- Fairing between an airship's belly and the open equipment frame that hangs below it; it also passes the frame's thrust to the hull.
- Datum: the frame's flat top, above the propellers' tilt axis; x aft, z up.
- Frame top: 84 mm wide, x −185 to 45. Four M3 bolts at x −165 and 25, y ±18.
- Belly: radius about 1,030 mm across; lengthwise an arc of 6,500 mm radius, lowest at x 436, z 105.
- It grips a hook-and-loop pad on the belly, x −480 to 470, y ±180; the closed fastener is 2.2 mm thick.
- Two cross ribs stiffen the floor at the bolts. Two stays hold the flanks apart at x −270 and −40, z 60, with one M3-size screw at each end.
- Loads: 44 N thrust; 67 N of hanging weight if the support ropes go slack.
- Outdoors, dry. 60 a year.

This is a large, light, smooth shell, and 60 a year justifies one forming tool but no injection mould. ABS sheet of 3 mm is drawn over a raised tool to a wall of about 1.2 mm.

The process asks for draft and soft corners: the flanks lean 6°, the ends are rounded to 70 mm in plan and the floor's edge to 20 mm. The tub is 580 mm long. Its flat floor lies on the frame's top; ahead of the frame a chin drops 43 mm lower and shields the frame's upper front edge from the wind.

The rim follows the belly, 2.2 mm off it to leave room for the fastener. It measures 628 × 232 mm, so it stays on the pad, with a 24 mm band outside the tub's plan for hook tape.

Eight 3.4 mm holes, four in the floor and four in the flanks, are drilled in a jig after trimming.

CAD program (CadQuery, mm):

```python
"""Cover, drawn upside down: x runs aft from over the tilt axis, y to port, and z down from the belly's lowest level, which is 105 mm above the frame's top."""

import math
import cadquery as cq

HULL_ARCS = [(350, 55), (1150, 30), (3200, 12), (6500, 0), (12500, -14), (4500, -28), (650, -50)]  # radius, slope where it ends; the tail's tip closes the outline
LOOP_T = 1
HOOK_T = 1.2
TILT_X = 2280
DROP = 235
TOP_Z = 130
TOP_BARS = (-165, 25)
BAR_BOLT_Y = 18
M3_CLEAR = 3.4
COVER_X, COVER_W, COVER_NOSE, COVER_DRAFT, COVER_WALL, COVER_EDGE, RIM = (-450, 130), 184, 70, 6, 1.2, 20, 24
COVER_FOOT, CHIN, CHIN_X, CHIN_R = -70, 148, (-310, -245), 50
STAY_XS = (-270, -40)
STAY_Z = 45
SIDES = (-1, 1)  # starboard, port


def sin(degrees):
    return math.sin(math.radians(degrees))


def cos(degrees):
    return math.cos(math.radians(degrees))


def middle(span):
    return (span[0] + span[1]) / 2


def length(span):
    return span[1] - span[0]


def hull_arcs():
    """Centre, radius and the slopes at both ends of each arc of the outline, from nose to tail."""
    arcs, x, r, fore = [], 0, 0, 90
    for radius, aft in HULL_ARCS:
        cx, cr = x + radius * sin(fore), r - radius * cos(fore)
        arcs.append((cx, cr, radius, fore, aft))
        x, r, fore = cx - radius * sin(aft), cr + radius * cos(aft), aft
    tip = r / cos(fore)
    return arcs + [(x + tip * sin(fore), 0, tip, fore, -90)]


def hull_point(slope, lift=0):
    cx, cr, radius, _, _ = next(arc for arc in hull_arcs() if slope >= arc[4])
    return cx - (radius + lift) * sin(slope), cr + (radius + lift) * cos(slope)


def hull_slope(x):
    cx, _, radius, _, _ = next(arc for arc in hull_arcs() if x <= arc[0] - arc[2] * sin(arc[4]))
    return math.degrees(math.asin((cx - x) / radius))


def meridian(lift, fore, aft):
    """The outline between two slopes, lifted off the hull, as three points for each arc."""
    spans = [(min(a, fore), max(b, aft)) for _, _, _, a, b in hull_arcs()]
    return [[hull_point(s, lift) for s in (a, (a + b) / 2, b)] for a, b in spans if a > b]


def layer(under, over, fore, aft, half=180):
    """A layer on top of the hull between two lifts and two slopes, half degrees to either side."""
    lower, upper = meridian(under, fore, aft), meridian(over, fore, aft)
    band = cq.Workplane("XZ").moveTo(*lower[0][0])
    for _, mid, end in lower:
        band = band.threePointArc(mid, end)
    band = band.lineTo(*upper[-1][2])
    for start, mid, _ in reversed(upper):
        band = band.threePointArc(mid, start)
    return band.close().revolve(2 * half, (0, 0, 0), (1, 0, 0)).rotate((0, 0, 0), (1, 0, 0), -half)


def layer_at(place, x, under, over, reach):
    """The layer round a station, seen from a piece's own place."""
    band = layer(under, over, hull_slope(x - reach), hull_slope(x + reach), 20)
    return cq.Workplane(obj=band.val().moved(place.inverse))


HULL_R = hull_point(0)[1]
COVER_PLACE = cq.Location((TILT_X, 0, HULL_R))
DECK_BOLTS = [(x, y) for x in TOP_BARS for y in (-BAR_BOLT_Y, BAR_BOLT_Y)]


def cover_plan(grow, z=0):
    plan = cq.Sketch().rect(length(COVER_X) + 2 * grow, COVER_W + 2 * grow).vertices().fillet(COVER_NOSE + grow)
    return cq.Workplane("XY", origin=(middle(COVER_X), 0, z)).placeSketch(plan)


def cover_body(wall):
    """The cover's tub as a solid, bottom up: a flat floor over the frame and a deeper chin ahead of it."""
    floor, fore, aft = DROP - TOP_Z - wall, COVER_X[0] - 10, COVER_X[1] + 10
    shift = wall * math.tan(math.atan2(CHIN - DROP + TOP_Z, length(CHIN_X)) / 2)
    chin_low, chin_high = (CHIN_X[0] - shift, CHIN - wall), (CHIN_X[1] - shift, floor)
    side = (
        cq.Sketch()
        .polygon([(fore, COVER_FOOT), (aft, COVER_FOOT), (aft, floor), chin_high, chin_low, (fore, CHIN - wall), (fore, COVER_FOOT)])
        .vertices(cq.selectors.NearestToPointSelector((*chin_low, 0)))
        .fillet(CHIN_R - wall)
        .reset()
        .vertices(cq.selectors.NearestToPointSelector((*chin_high, 0)))
        .fillet(CHIN_R + wall)
        .reset()
    )
    return (
        cover_plan(-wall, COVER_FOOT)
        .extrude(CHIN - COVER_FOOT + 10, taper=COVER_DRAFT)
        .intersect(cq.Workplane("XZ").placeSketch(side).extrude(COVER_W, both=True))
        .edges()
        .filter(lambda e: min(e.startPoint().z, e.endPoint().z) > floor - 0.1 and abs(e.Center().y) > 1)
        .fillet(COVER_EDGE - wall)
    )


def rim_layer(under, over):
    band = layer_at(COVER_PLACE, TILT_X + middle(COVER_X), under, over, length(COVER_X) / 2 + 2 * RIM)
    return band.intersect(cover_plan(RIM).extrude(200, both=True))


STAY_HALF = COVER_W / 2 - (STAY_Z - COVER_FOOT) * sin(COVER_DRAFT) / cos(COVER_DRAFT)
STAY_SCREWS = [
    cq.Location((x, side * STAY_HALF, STAY_Z), (1, 0, 0), side * (COVER_DRAFT - 90)) for x in STAY_XS for side in SIDES
]  # on the flank's outside, z square to it
COVER_HOLES = [cq.Location((x, y, DROP - TOP_Z)) for x, y in DECK_BOLTS] + STAY_SCREWS

seat = LOOP_T + HOOK_T
cover = (
    cover_body(0)
    .cut(rim_layer(-80, seat))
    .union(rim_layer(seat, seat + COVER_WALL))
    .cut(cover_body(COVER_WALL))
)
drill = cq.Workplane("XY").cylinder(10, M3_CLEAR / 2).val()
for hole in COVER_HOLES:
    cover = cover.cut(cq.Workplane(obj=drill.moved(hole)))

result = cover
```
